The display of a gauge turns on the frame by means of this ring. Heights count from the flat shoulder of the frame, whose drum is 27.5 mm in radius, drafted to 27.3 mm there: a journal of 20.55 mm radius lies from −1.9 to −0.2, with clearance beside it; a stop groove 2.2 mm deep, from 23 to 26.3 mm radius, runs through 345 degrees, and the metal left between its ends is centred 105 degrees clockwise of the gauge's top, as the display is read; an O-ring of 1.5 mm cord sits on a 19.5 mm radius up to +1.8, where a retaining disc of 21.8 mm radius begins. The display's bezel, 59 mm outside and 57 mm inside its lip, starts at +4.8, is held by four 2 mm tapping screws at 24.8 mm radius whose seats end at +9.4, and has a battery opening 14.8 mm wide, 30 degrees clockwise of the top screw, between cheeks 17.8 mm across. The battery's drawer is 14.2 mm wide, and its box keeps within 26.6 mm radius. The display must turn 330 degrees, 90 of them anticlockwise from upright, keep its position by the O-ring's friction, and bear 3 N m at the stops; 50,000 a year.

One piece has to be bearing, brake drum, stop and half of a housing, which suits an ABS injection moulding.

The bore is 20.7 mm in radius. That leaves 1.2 mm for the O-ring, a 20% squeeze, and 0.15 mm of clearance on the journal. The flange is 1.5 mm thick in a space of 1.8 mm, so it turns freely under the disc.

A lug 15 degrees long hangs into the groove: 345 less 15 gives the 330 degrees. At 3 N m it takes 122 N, which is 7 MPa in shear and about 27 MPa on its end, within what ABS bears.

Four posts rise to the bezel's screw seats, each ribbed to the 2 mm outer wall. A lip 1 mm high centres the bezel, and is cut away at the battery opening. The outer edge drops 0.3 mm below the shoulder and covers the gap.

CAD program (CadQuery, mm):

```python
"""Base ring. z = 0 lies 9.6 mm below the frame's shoulder; angles count from the top (+Y), anticlockwise as the display is read."""

import math
import cadquery as cq

DRAFT = 1
CASE_PILOT = 1.6
FRAME_R = 27.5
SHOULDER_Z = 9.6
SPIGOT_R = 19.5
DISC_Z = 11.4
RING_Z = 9.3
SEAM_Z = 14.4
RING_R = 29.3
BEZEL_R = 29.5
WALL = 2
GLAND = 1.2
END_PLAY = 0.15
RING_BORE_R = SPIGOT_R + GLAND
JOURNAL_Z = 7.7
STOP_ANGLE = 150
STOP_ARC = 15
STOP_RS = (23, 26.3)
STOP_DEPTH = 2.2
CASE_SCREW_R = 24.8
POST_Z = 19
POST_D = 4
BOARD_R = 26.6
DRAWER_ANGLE = -30
DRAWER_W = 14.2
NOTCH_W = 14.8


def polar(r, angle):
    return -r * math.sin(math.radians(angle)), r * math.cos(math.radians(angle))


def revolved(profile, arc=360):
    """A body of revolution about z from (radius, z) corners; a third number rounds that corner."""
    section = cq.Sketch().polygon([p[:2] for p in profile + profile[:1]])
    for x, z, radius in [p for p in profile if len(p) == 3]:
        section = section.vertices(cq.selectors.NearestToPointSelector((x, z, 0))).fillet(radius).reset()
    return cq.Workplane("XZ").placeSketch(section).revolve(arc, (0, 0, 0), (0, 1, 0))


def posts(places, d, root, end, draft=DRAFT):
    """Round bosses or cores along z that taper from their root."""
    return (
        cq.Workplane("XY", origin=(0, 0, root))
        .pushPoints(places)
        .circle(d / 2)
        .extrude(end - root, taper=draft)
    )


CASE_SCREWS = [polar(CASE_SCREW_R, a) for a in (0, 90, 180, 270)]


def stop_arc(play):
    """The lug: the stop groove's section less play, over STOP_ARC degrees."""
    (inner, outer), low, high = STOP_RS, SHOULDER_Z - STOP_DEPTH + play, SHOULDER_Z + 0.5
    section = [(inner + play, high), (inner + play + 0.1, low), (outer - play - 0.1, low), (outer - play, high)]
    return revolved(section, STOP_ARC).rotate((0, 0, 0), (0, 0, 1), 90 + STOP_ANGLE - STOP_ARC / 2)


def wall_block(width, length, r, low, high, draft=0):
    """A block at the drawer's angle that starts at r and goes outward."""
    return (
        cq.Workplane("XY", origin=(0, 0, low))
        .center(0, r + length / 2)
        .rect(width, length)
        .extrude(high - low, taper=draft)
        .rotate((0, 0, 0), (0, 0, 1), DRAWER_ANGLE)
    )


low, high, inner, lip = SHOULDER_Z + END_PLAY, DISC_Z - END_PLAY, BEZEL_R - WALL, BEZEL_R - 1.15
collar = JOURNAL_Z + 0.3
base = revolved([(RING_BORE_R, collar + 0.5), (RING_BORE_R + 0.4, collar), (RING_BORE_R + 1.4, collar),
                 (RING_BORE_R + 1.5, low), (FRAME_R + 0.3, low), (FRAME_R + 0.3, RING_Z), (RING_R, RING_Z, 0.3),
                 (BEZEL_R, SEAM_Z, 0.15), (lip, SEAM_Z), (lip, SEAM_Z + 1), (inner, SEAM_Z + 1), (inner - 0.1, high, 0.5),
                 (RING_BORE_R, high)])
# The sill of the drawer's opening
base = base.cut(wall_block(NOTCH_W + 3.4, 5, inner - 1.5, SEAM_Z, SEAM_Z + 1))
base = base.union(wall_block(DRAWER_W, 1.2, BOARD_R + 0.2, high, SEAM_Z, DRAFT))
# Screw posts with their ribs, and the lug that stops the turn
ribs = (
    cq.Workplane("XY", origin=(0, 0, high))
    .polarArray(inner - 0.5, 0, 360, len(CASE_SCREWS))
    .box(2, 1.4, SEAM_Z - high, centered=(True, True, False))
)
base = (
    base.union(posts(CASE_SCREWS, POST_D + 0.2, high, POST_Z))
    .union(ribs)
    .cut(posts(CASE_SCREWS, CASE_PILOT, POST_Z, high + 1.5, 0.5))
    .union(stop_arc(0.3))
)

result = base
```
